- The left middle section of a robot's shoulder drum: it encloses the motor and supports the end can, which holds the arm's free bearing.
- Datum: the shoulder axis, and the gear case's end face at x = 0; left, seen from the front, is minus.
- Gear case: 165 mm round, with a register 147.9 mm across from x = 0 to −5. It is bolted down separately.
- Table: 90.1 mm below the axis, M10 threads at x = −88, 92 mm before and behind the axis.
- End can: 165 mm outside, 155 mm bore, mouth at x = −108. Three M4 screws at x = −114, the first 10° below rearward, then every 120°.
- Motor: 82 mm round, to x = −143; flange 103 mm at x = −37 to −43.
- Cable gland: M16 at x = −56, 20° below rearward.
- Load: about 400 N on the can's bearing, 85 mm left of the bolts.
- Rain outside. 40 a year.

Drum, foot and register must be true to one another, and 40 a year do not repay a casting pattern. I mill the case from one block of 6061.

The body is 165 mm round, flush with its neighbours. A 132 mm bore leaves 25 mm round the motor for its leads. The right end is opened to 148 mm to take the gear case's register. The body stops 0.6 mm short of that case, so each can sit flat on the table without forcing the other; sealant fills the seam.

On the left a spigot of 154.9 mm, 12 mm long, centres the can. Its wall is 11 mm thick and takes the M4 threads.

The cable gland's face is flat, and the round drum falls away 0.6 mm under the sides of its 20 mm hexagon, which would let the rain in. So the M16 hole has a spot face 24 mm across and 1 mm deep: it is flat out to the hexagon's corners, and leaves at least 7.5 mm of wall for the thread.

The foot is 32 mm wide and 40 mm high, with an ear for each M10 screw beyond the drum. The bearing load makes only 400 × 0.085 = 34 N m at the foot.

The part in build123d (millimetres):

```python
"""Shoulder motor case. z runs to the right along the shoulder axis, x rearward and y up.
The gear case's end face is at z = -24, so the brief's x is z + 24."""

import math
from build123d import *

def ring(circle, count, start=0):
    """Places evenly spaced on a pitch circle."""
    turns = [math.radians(start + 360 * k / count) for k in range(count)]
    return [(circle / 2 * math.cos(t), circle / 2 * math.sin(t)) for t in turns]


def grid(us, vs):
    return [(u, v) for u in us for v in vs]


def pair(half, middle=0):
    return (middle - half, middle + half)


THICK = 15.88
CLEAR = {3: 3.4, 4: 4.5, 5: 5.5, 6: 6.6, 8: 9, 10: 11}
CUTTER_R = 8.5
SHOULDER_Z = 650
TURRET_Z = 408
TURRET_H = 136
TURRET_HALF = (124, 102)
TABLE_Z = TURRET_Z + TURRET_H + THICK
DRUM_D = 165
SEAM_X = -24
CAN_X = -132
FOOT_X, FOOT_W, FOOT_H, FOOT_BOLT_Y = (-112, 7), 32, 40, 92
SEAM = 0.6
DRUM_BORE = 132
DRUM_SPIGOT = 148
DRUM_GLAND = (-80, -20)
GLAND_FACE = (24, 1)  # a flat for the gland to seal on: across, and deep
CAN_WALL = 5
SPIGOT_L = 12
WAYS = {"+X": (1, 0, 0), "-X": (-1, 0, 0), "+Y": (0, 1, 0), "-Y": (0, -1, 0), "+Z": (0, 0, 1), "-Z": (0, 0, -1)}
CUT, MIDDLE = Mode.SUBTRACT, [(0, 0)]
HANGING, STANDING = (Align.CENTER, Align.CENTER, Align.MAX), (Align.CENTER, Align.CENTER, Align.MIN)


def frame(origin, z="+Z", x=None):
    x = x or ("+Y" if z in ("+X", "-X") else "+X")
    return Location(Plane(origin, WAYS.get(x, x), WAYS.get(z, z)))


def on(face, level, places=MIDDLE):
    """Places on the face that looks along an axis, given in the two other coordinates; z points out of the face."""
    k = "XYZ".index(face[1])
    return [frame((*p[:k], level, *p[k:]), face) for p in places]


def radial(d, z, count, start=0):
    return [frame((x, y, z), (x, y, 0), "+Z") for x, y in ring(d, count, start)]


def boss(places, d, height):
    with Locations(*places):
        Cylinder(d / 2, height, align=STANDING)


def drilled(places, d, depth):
    with Locations(*places):
        Cylinder(d / 2, depth, align=HANGING, mode=CUT)


def outline(*corners, r=0, mode=Mode.ADD):
    """A polygon in the sketch; a corner's third number is its own radius."""
    face = Face(Wire.make_polygon([c[:2] for c in corners]))
    for x, y, radius in ((*c, r)[:3] for c in corners):
        if radius:
            face = face.fillet_2d(radius, [face.vertices().sort_by_distance((x, y, 0))[0]])
    add(face, mode=mode)


def panel(us, vs, r=0, mode=Mode.ADD):
    outline((us[0], vs[0]), (us[1], vs[0]), (us[1], vs[1]), (us[0], vs[1]), r=r, mode=mode)


def drum_foot(x):
    """The foot under the shoulder drum, with an ear for a bolt at each end."""
    sole = TABLE_Z - SHOULDER_Z
    with BuildPart() as p:
        with BuildSketch(Plane.XY.offset(x)):
            Circle(DRUM_D / 2)
            panel(pair(TURRET_HALF[1]), (sole, sole + FOOT_H))
            fillet([v for v in vertices() if abs(v.Y - sole - FOOT_H) < 0.1 and abs(v.X) < FOOT_BOLT_Y], CUTTER_R)
        extrude(amount=FOOT_W / 2, both=True)
        drilled(on("+Y", sole + FOOT_H, grid(pair(FOOT_BOLT_Y), [x])), CLEAR[10], FOOT_H)
    return p.part


with BuildPart() as p:
    boss(on("+Z", CAN_X), DRUM_D, SEAM_X - SEAM - CAN_X)
    add(drum_foot(FOOT_X[0]))
    boss(on("-Z", CAN_X), DRUM_D - 2 * CAN_WALL - 0.1, SPIGOT_L)
    Hole(DRUM_BORE / 2)
    drilled(on("+Z", SEAM_X - SEAM), DRUM_SPIGOT, 50)
    drilled(radial(DRUM_D, CAN_X - SPIGOT_L / 2, 3, -10), 4, 20)
    gland = Rot(0, 0, DRUM_GLAND[1]) * on("+X", DRUM_D / 2, [(0, DRUM_GLAND[0])])[0]
    drilled([gland], 16, 20)
    drilled([gland], *GLAND_FACE)

result = p.part
```
